The driver of a tunnel rig sits and steers on this floor. Positions are from the centre of its four mounting points, forward and to the driver's right.

- It rests on two side decks 1,000 mm apart. Their M12 threads are 500 mm ahead and behind, and 525 mm to each side.
- Seat: centre 240 mm behind, four M12 on a 380 mm square. Seat and driver weigh 150 kg.
- Brake pedal: 370 ahead, 140 right. Accelerator: 370 ahead, 270 right. Each has four M8, 170 mm apart lengthwise and 70 mm across.
- The brake valve's four hoses leave downward in a lengthwise row of 66 mm, centred 390 ahead and 140 right. Two of them, 12 mm thick, come back up at 430 ahead and 420 right.
- Four steering hoses and two cables, 78 mm across together, rise at 330 ahead on the centre line.
- A control console and a guard screen stand on its front part.
- Room: 585 mm ahead, 587 behind, 560 to each side. At 478 left, two 10 mm fuel hoses drop past the front edge and leave only 575 ahead.
- 40 a year.

The floor bridges a 1 m gap and has to hold threads for seat and pedals, since nobody can reach nuts from below once it is in place. Both point to a plain thick plate: S235, 12 mm, laser-cut and tapped, with no frame under it.

With 1.5 kN in the middle of a 1,050 mm span, and only a 500 mm strip working, the stress is 394,000 / 12,000 = 33 N/mm² and the sag about 2.4 mm. Thinner plate would give the M12 seat screws less than one diameter of thread.

The plate is 1,140 × 1,100 mm with 20 mm corners. That is 10 mm clear at each side, 15 mm at the front and 17 mm at the back. The two fuel hoses pass the front edge only 5 mm away and could rub through on it, so both need a chafe sleeve there. Four 13.5 mm holes take the mounting bolts. The lines pass through a 120 mm hole for steering, a 90 × 44 mm slot under the brake valve and a 60 mm hole where two hoses come back up.

The part in build123d (millimetres):

```python
"""Cab floor. x runs rearward from the front axle, y to the driver's right, z up from the plate's middle plane.
The centre of the four mounting points is at x = 2110, y = 0."""

import math
from collections import namedtuple
from build123d import *

CLEAR = {4: 4.3, 6: 6.6, 8: 9, 10: 11, 12: 13.5, 16: 17.5, 20: 22, 22: 24, 24: 26}  # ISO 273 medium, but fine for M4
FLOOR_X, FLOOR_HALF, FLOOR_T, FLOOR_BOLTS = (1540, 2680), 550, 12, (1000, 1050)
Foot = namedtuple("Foot", "x y thread t screw")
FEET = {"Diesel engine": Foot(700, 800, 20, 40, 60), "Gearbox": Foot(400, 800, 20, 40, 60), "Radiator": Foot(220, 760, 12, 10, 25),
        "Motor pump": Foot(420, 470, 12, 10, 25), "Oil cooler": Foot(220, 360, 12, 10, 25), "Return filter": Foot(170, 170, 12, 10, 25),
        "Carrier valves": Foot(360, 200, 12, 10, 25), "Battery": Foot(580, 400, 12, 10, 25), "Fuel filler": Foot(120, 120, 12, 10, 25),
        "Reel stand": Foot(600, 460, 12, 10, 25), "Seat": Foot(380, 380, 12, 13, 25), "Steering unit": Foot(130, 130, 8, 6, 16),
        "Display": Foot(0, 170, 6, 6, 12), "Stop button": Foot(0, 100, 6, 6, 12), "Soft starter": Foot(0, 320, 6, 6, 12),
        "Main switchgear": Foot(0, 320, 6, 6, 12), "Controller": Foot(0, 230, 6, 6, 12), "Power supply": Foot(0, 230, 6, 6, 12),
        "Safety relay": Foot(0, 150, 6, 6, 12), "Boom valves": Foot(160, 376, 12, 10, 25), "Head valves": Foot(170, 170, 8, 6, 16),
        "Boom module": Foot(120, 180, 8, 6, 16), "Length sensor": Foot(170, 360, 8, 6, 16), "Inclinometer": Foot(0, 80, 6, 6, 12),
        "Gripper valves": Foot(0, 170, 8, 6, 16), "Pipe clamp": Foot(0, 280, 8, 6, 16), "Side clamp": Foot(0, 122, 6, 6, 12), "Basket controls": Foot(0, 290, 6, 6, 12),
        "Post foot": Foot(150, 150, 12, 10, 25), "Suction pipe": Foot(110, 110, 12, 10, 25), "Brake accumulators": Foot(260, 120, 12, 10, 25),
        "Brake pedal": Foot(170, 70, 8, 6, 16), "Accelerator pedal": Foot(170, 70, 8, 6, 16), "Relay box": Foot(0, 150, 6, 6, 12),
        "Isolator handle": Foot(0, 100, 6, 6, 12), "Emergency pump": Foot(260, 100, 12, 10, 25)}  # all
PEDALS = {"Brake pedal": (1740, 140), "Accelerator pedal": (1740, 270)}  # in the footwell under the console, 650 ahead of the driver's hip
PEDAL_WAY, PEDAL_SLOT, CONSOLE_WAY = (1680, 420), (90, 44), (1780, 0)  # the brake valve's hoses run under the floor
SEAT_X = 2350
SIDES = (1, -1)


def polar(r, angle, about=(0, 0)):
    return about[0] + r * math.cos(math.radians(angle)), about[1] + r * math.sin(math.radians(angle))


def heading(a, b):
    return math.degrees(math.atan2(b[1] - a[1], b[0] - a[0]))


def corners(x, y, about=(0, 0)):
    return sorted({(about[0] + a * x / 2, about[1] + b * y / 2) for a in SIDES for b in SIDES})


def outline(*nodes):
    """A closed outline, anticlockwise. (x, y) is a corner; (x, y, r) a round of radius r about that centre, hollow if r is negative."""
    nodes = [(*node, 0)[:3] for node in nodes]
    ways = [heading(a, b) - math.degrees(math.asin((b[2] - a[2]) / math.dist(a[:2], b[:2]))) for a, b in zip(nodes, nodes[1:] + nodes[:1])]
    with BuildSketch(mode=Mode.PRIVATE) as sketch:
        with BuildLine():
            for k, (x, y, r) in enumerate(nodes):
                ahead, came, goes = nodes[(k + 1) % len(nodes)], ways[k - 1], ways[k]
                if r:
                    turn = (goes - came) % 360 - (360 if r < 0 else 0)
                    ThreePointArc(*(polar(r, came + turn * part - 90, (x, y)) for part in (0, 0.5, 1)))
                Line(polar(r, goes - 90, (x, y)), polar(ahead[2], goes - 90, ahead))
        make_face()
    return sketch.sketch


def panel(x0, x1, y0, y1, r=0):
    return outline((x0 + r, y0 + r, r), (x1 - r, y0 + r, r), (x1 - r, y1 - r, r), (x0 + r, y1 - r, r))


def holes(d, *spots):
    with Locations(*spots):
        Hole(d / 2)


def window(sketch):
    extrude(sketch, amount=200, both=True, mode=Mode.SUBTRACT)


def slots(length, width, spots, angle=0):
    with BuildSketch(mode=Mode.PRIVATE) as sketch:
        with Locations(*spots):
            SlotOverall(length, width, rotation=angle)
    window(sketch.sketch)


def across(width):
    return -width / 2, width / 2


def foot_screws(unit, at=(0, 0)):
    return corners(FEET[unit].x, FEET[unit].y, at)


def seats(units):
    """The tapped holes that bought units stand on."""
    for unit, at in units.items():
        holes(FEET[unit].thread, *foot_screws(unit, at))


FLOOR_MID = (sum(FLOOR_X) / 2, 0)
BRAKE_PORTS = (PEDALS["Brake pedal"][0] - 20, PEDALS["Brake pedal"][1])

with BuildPart() as floor:
    extrude(panel(*FLOOR_X, *across(2 * FLOOR_HALF), 20), FLOOR_T / 2, both=True)
    holes(CLEAR[12], *corners(*FLOOR_BOLTS, FLOOR_MID))
    holes(120, CONSOLE_WAY)
    holes(60, PEDAL_WAY)
    slots(*PEDAL_SLOT, [BRAKE_PORTS])
    seats({"Seat": (SEAT_X, 0)} | PEDALS)

result = floor.part
```
